Design the housing that joins a gantry's gripper to its lid and shelters the air cylinder inside. Yearly need: 60.

- Datum: the gripper's axis, at the top face of the crown plate below.
- Lid above: 260 mm across, with a 231.85 mm spigot 4 mm long, six M6 screws on a 245 mm circle from 30°, and one 8 mm dowel at 240°.
- Crown plate below: six M6 on the same circle and angles, and two 8 mm dowels at 0° and 180°.
- Inside: a cylinder 104 mm tall, with valve and signal boxes reaching 111 mm from the axis.
- Three fittings with M16 × 1.5 threads enter from the side: at 10° and 110°, 80 mm up, and at 160°, 32 mm up.
- It carries 1.4 kN hanging, and 0.48 kN·m sideways when the machine brakes.
- The lid is removed to change grippers.

A ring that is open at both ends suits tube stock. I start from 6061-T6 aluminium tube, 260 mm outside with a 15 mm wall, which avoids boring out a solid. It is sawn, faced to 105 mm, bored for the lid on the lathe and anodised.

The 230 mm bore clears the boxes by 4 mm. The height leaves 1 mm over the cylinder.

The wall is set by its threads. The 245 mm screw circle runs down its middle, with 4.5 mm of metal each side of an M6, or 3.5 mm beside the lid's seat. Braking loads the worst screw with 4 × 480 / (6 × 0.245) = 1.3 kN plus 0.24 kN of weight, which M6 carries in 14 mm of thread.

The seat is 232 mm across and 5 mm deep, so the spigot centres the lid without touching bottom. Dowel holes are 14 mm deep. The three side threads pass right through the wall.

The model, in CadQuery:

```python
"""Drum, upright on the gripper's axis. z = 0 is the top face of the 20 mm lid; the brief's datum, the crown plate's top face, lies at z = -125."""

import cadquery as cq

LID_T, DRUM_D, DRUM_WALL, DRUM_H = 20, 260, 15, 105
LID_SEAT = 232
LID_SEAT_DEEP = 5
CHANNEL_ANGLE = 60
COUPLING_SPREAD = 50
COUPLING_Z = 80
CROWN_TOP = -LID_T - DRUM_H
GLAND_ANGLE = 160
GLAND_Z = 32
PITCH = {4: 0.7, 5: 0.8, 6: 1, 8: 1.25, 10: 1.5, 12: 1.75, 16: 2}
TAP_DRILL = {4: 3.3, 5: 4.2, 6: 5, 8: 6.8, 10: 8.5, 12: 10.2, 16: 14}
DOWEL_D = 8
DOWEL_HOLE = 14
LEAD_IN = 0.5
SIDES = (-1, 1)


def blind_tap(places, size, depth):
    return places.cboreHole(TAP_DRILL[size], size, depth, depth + 3 * PITCH[size])


DRUM_PCD = DRUM_D - DRUM_WALL
COUPLINGS = [(CHANNEL_ANGLE + i * COUPLING_SPREAD, CROWN_TOP + COUPLING_Z) for i in SIDES]  # air and bus
GLAND = (GLAND_ANGLE, CROWN_TOP + GLAND_Z)

drum = (
    cq.Workplane("XY", origin=(0, 0, CROWN_TOP))
    .circle(DRUM_D / 2)
    .circle(DRUM_D / 2 - DRUM_WALL)
    .extrude(DRUM_H)
    .faces(">Z")
    .workplane()
    .hole(LID_SEAT, LID_SEAT_DEEP)
    .faces(">Z")
    .edges(cq.selectors.RadiusNthSelector(0))
    .chamfer(LEAD_IN)
)

for end in (">Z", "<Z"):
    drum = blind_tap(drum.faces(end).workplane(origin=(0, 0, 0)).polarArray(DRUM_PCD / 2, 30, 360, 6), 6, 14)

drum = (
    drum.faces(">Z")
    .workplane(origin=(0, 0, 0))
    .polarArray(DRUM_PCD / 2, CHANNEL_ANGLE + 180, 360, 1)
    .hole(DOWEL_D, DOWEL_HOLE)
    .faces("<Z")
    .workplane(origin=(0, 0, 0))
    .polarArray(DRUM_PCD / 2, 0, 360, 2)
    .hole(DOWEL_D, DOWEL_HOLE)
)

for angle, z in [GLAND, *COUPLINGS]:
    port = cq.Workplane("YZ", origin=(0, 0, z)).circle(16 / 2).extrude(DRUM_D)  # M16 x 1.5
    drum = drum.cut(port.rotate((0, 0, 0), (0, 0, 1), angle))

result = drum
```
